- Cross member inside a cargo door: one near the lower edge, one near the upper.
- Datum: the door's centre line.
- Ends meet two upright 5 mm aluminium plates whose facing sides are 600 mm apart.
- The outer face lies on the 4 mm door skin.
- Lower position only: a pull handle outside the skin has M5 threads 90 mm each side of the centre, and the latch's striker hangs below on M6 screws 20 mm each side.
- At most 24 mm deep from the skin.
- Worst load: a 300 N tug on the handle while the latch is locked.
- Damp, no splash.
- 100 a year, with one kind for both positions.

With the latch locked, the handle pulls outward at ±90 mm and the striker holds at ±20 mm. Each side carries 150 N over 70 mm, which is 10.5 N m. A 20 mm square tube with 2 mm walls has a section modulus of about 730 mm³ at the striker's holes, so it sees 14 MPa. The 20 mm depth stays inside the room given.

Standard 6063-T6 tube is sawn square to 600 mm, ready to weld between the plates, and drilled in a jig.

Each handle screw goes in from the hold side. An 11 mm hole in the inner wall lets its head through, and a 5.5 mm hole in the outer wall seats it, so tightening doesn't crush the tube. Two 9 mm holes underneath take M6 rivet nuts, because a 2 mm wall is too thin for a lasting thread. The upper rail has the same holes and leaves them empty.

CAD program (FreeCAD, mm):

```python
"""Door rail. X runs along it from the door's centre line, Y points up, and Z points out through the skin."""

import FreeCAD as App
import Part
from FreeCAD import Vector

RIB_Y = 300
STRIKER_SCREW_Y = 20
DOOR_TUBE = 20
HANDLE_SCREW_Y = 90
TUBE_WALL = 2
RIVET_NUT_D = 9
CLEAR = {3: 3.4, 4: 4.5, 5: 5.5, 6: 7, 8: 8.5}
X, Y, Z = Vector(1, 0, 0), Vector(0, 1, 0), Vector(0, 0, 1)


def drill(shape, points, d, depth, way=Z):
    """Holes about the given way, reaching depth to each side of their points."""
    for p in points:
        shape = shape.cut(Part.makeCylinder(d / 2, 2 * depth, p - way * depth, way))
    return shape


def rounded_bar(length, size, radius):
    """Square bar along X, about its middle, with its long edges rounded."""
    bar = Part.makeBox(length, size, size, Vector(-length / 2, -size / 2, -size / 2))
    edges = [e for e in bar.Edges if abs(e.Vertexes[0].X - e.Vertexes[1].X) > 1e-6]
    return bar.makeFillet(radius, edges)


def tube(length, size, radius, wall=TUBE_WALL):
    """Square tube along X, about its middle."""
    return rounded_bar(length, size, radius).cut(rounded_bar(length, size - 2 * wall, radius - wall))


DOOR_RAIL_L, DOOR_RAIL_R = 2 * RIB_Y, 2.5
DOOR_RAIL_HOLES = [(s * HANDLE_SCREW_Y, face, d) for s in (1, -1) for face, d in ((Z, CLEAR[5]), (-Z, 11))] + [(s * STRIKER_SCREW_Y, -Y, RIVET_NUT_D) for s in (1, -1)]

piece = tube(DOOR_RAIL_L, DOOR_TUBE, radius=DOOR_RAIL_R)
for x, face, d in DOOR_RAIL_HOLES:
    piece = drill(piece, [X * x + face * (DOOR_TUBE / 2)], d, TUBE_WALL + 1, face)

result = piece
Part.show(result)
```
